A small air cylinder slides a fixture back and forth in an assembly press. This part holds the cylinder to the tool plate.

- Tool plate: aluminium, 25 mm thick, reachable from below.
- Cylinder: its axis is level, 46 mm above the plate. Its front end is a threaded nose, M22 x 1.5 and 22 mm long, behind which the body is 30 mm in diameter.
- Force: 270 N along the axis, either way.
- The moving fixture's edge passes 35 mm to one side of the axis, so the part must stay clear of it.
- A floating joint on the rod takes up small errors of line.
- Two a year.

The force acts 46 mm up and tries to tip the mount: 270 x 0.046 = 12.4 Nm. That sets the foot. With 20 mm along the axis and screws in the middle, the lever is 10 mm, so two M6 screws share 1.24 kN, or 620 N each. That is a light load for M6.

The block is 6061-T6, 45 mm wide, 20 mm thick and 70 mm high. Tapped M22 x 1.5 right through, it takes the nose directly, which passes it by 2 mm. There are 11.5 mm of metal beside the thread and 13 mm above it. On the fixture's side 12.5 mm stay free.

Two blind M6 threads in the foot, 20 mm apart, take screws from under the plate. At two a year a drilling jig would not pay. The block is sawn from bar and its foot milled square, since that sets the cylinder's line. The holes are placed by the mill's readout, drilled and tapped, and a file breaks the edges.

The model, in FreeCAD:

```python
"""Shuttle mount."""

import FreeCAD as App
import Part
from FreeCAD import Vector

BACK = Vector(0, 1, 0)
UP = Vector(0, 0, 1)
SHELF_Z = 770
TOOL_T = 25
LOWER_Z = SHELF_Z + TOOL_T
HANGER_SCREW = 10
SHUTTLE_NOSE = (22, 22)
SHUTTLE_AT = (815, 40, 841)
SHUTTLE_MOUNT = (45, 20, 70)


def tapped(size, along, at, depth):
    return [Part.makeCylinder(size / 2, depth, point, along) for point in at]


def flat_bar(size, holes):
    bar = Part.makeBox(*size, Vector(-size[0] / 2, -size[1] / 2, 0))
    return bar.cut(holes)


def end_holes(z, along):
    """Two M6 in the end of a bar."""
    return tapped(6, along, [Vector(-HANGER_SCREW, 0, z), Vector(HANGER_SCREW, 0, z)], 16)


FOOT_THREADS = end_holes(0, UP)
SHUTTLE_MOUNT_HOLES = FOOT_THREADS + tapped(
    SHUTTLE_NOSE[0], BACK, [Vector(0, -SHUTTLE_MOUNT[1] / 2, SHUTTLE_AT[2] - LOWER_Z)], SHUTTLE_MOUNT[1]
)

result = flat_bar(SHUTTLE_MOUNT, SHUTTLE_MOUNT_HOLES)
Part.show(result)
```
